- Carries the two ball joints at one end of a parallelogram of rods.
- Datum: the middle of the part, on its axis.
- Ball centres at ±30 mm. The rods' plastic cups have 5 mm spherical sockets and sit on the balls from outside; their rims reach 0.5 mm past the ball's centre, toward the middle.
- The rods lean up to 50° along the axis, and the cups must not touch the part beside the ball.
- Holder: an aluminium block 18.6 mm wide with a reamed 6.02 mm bore and an M3 set screw at its middle. The part is pushed in from one side, must find its place without measuring and must come out again.
- Loads: up to 40 N across the axis at each ball; springs add 22 N inward.
- Runs dry. Six in each machine, 150 a year.

Both balls and the bar are turned as one piece from tempered 42CrMo4, since glued or screwed balls would need a thicker neck. The steel is nickel-plated to run dry in plastic.

The balls are 4.96 mm, 0.04 mm under the socket. A neck of 2.2 mm with a 0.6 mm blend gives the leaning cups room. From there the bar thickens steadily toward the holder. The stress peaks just behind the neck, where the bar is 2.4 mm thick: 40 N x 3.7 mm gives about 100 MPa.

The shank is 6 mm, so one ball passes through the bore. On the other side a 7 mm collar, 1 mm thick, lies against the block and centres the balls. The set screw presses into a groove 3 mm wide and 5.4 mm in diameter. Any burr it raises stays below the shank's surface, and the bar can be drawn out.

The part in CadQuery (millimetres):

```python
"""Crossbar."""

from math import sqrt
import cadquery as cq

ARM_W = 22
ARM_WALL = 1.5
TUBE_ROOM = 0.4  # the holder's block is this much narrower than the inside of the square arm tube that it sits in
ARM_IN = ARM_W / 2 - ARM_WALL
BLOCK_W = 2 * ARM_IN - TUBE_ROOM
BALL_SPAN, BALL_D, NECK_D, NECK_BLEND, BAR_D = 60, 5, 2.2, 0.6, 6  # the cups' rims clear the necks as far as the rods lean
BALL_PLAY, BAR_PLAIN = 0.04, BLOCK_W / 2 + 1
BAR_COLLAR, BAR_GROOVE = 7, (5.4, 3)  # the collar lies on the holder's block, and the set screw stands in the groove


def ball_end(ball_r, neck_r, blend, centre):
    """Where a neck's blend starts, and where it meets the ball: two points (radius, height)."""
    drop = sqrt((ball_r + blend) ** 2 - (neck_r + blend) ** 2)
    share = ball_r / (ball_r + blend)
    return (neck_r, centre - drop), ((neck_r + blend) * share, centre - drop * share)


r, z = (BALL_D - BALL_PLAY) / 2, BALL_SPAN / 2
neck, meet = ball_end(r, NECK_D / 2, NECK_BLEND, z)
(floor, edge), shank, collar = (size / 2 for size in BAR_GROOVE), BAR_D / 2, BAR_COLLAR / 2

bar = (
    cq.Workplane("XZ")
    .moveTo(0, -z - r)
    .threePointArc((r, -z), (meet[0], -meet[1]))
    .radiusArc((neck[0], -neck[1]), NECK_BLEND)
    .lineTo(collar, -BAR_PLAIN)
    .lineTo(collar, -BLOCK_W / 2)
    .lineTo(shank, -BLOCK_W / 2)
    .lineTo(shank, -edge)
    .lineTo(floor, -edge)
    .lineTo(floor, edge)
    .lineTo(shank, edge)
    .lineTo(shank, BAR_PLAIN)
    .lineTo(*neck)
    .radiusArc(meet, NECK_BLEND)
    .threePointArc((r, z), (0, z + r))
    .close()
    .revolve(360, (0, 0, 0), (0, 1, 0))
)

result = bar
```
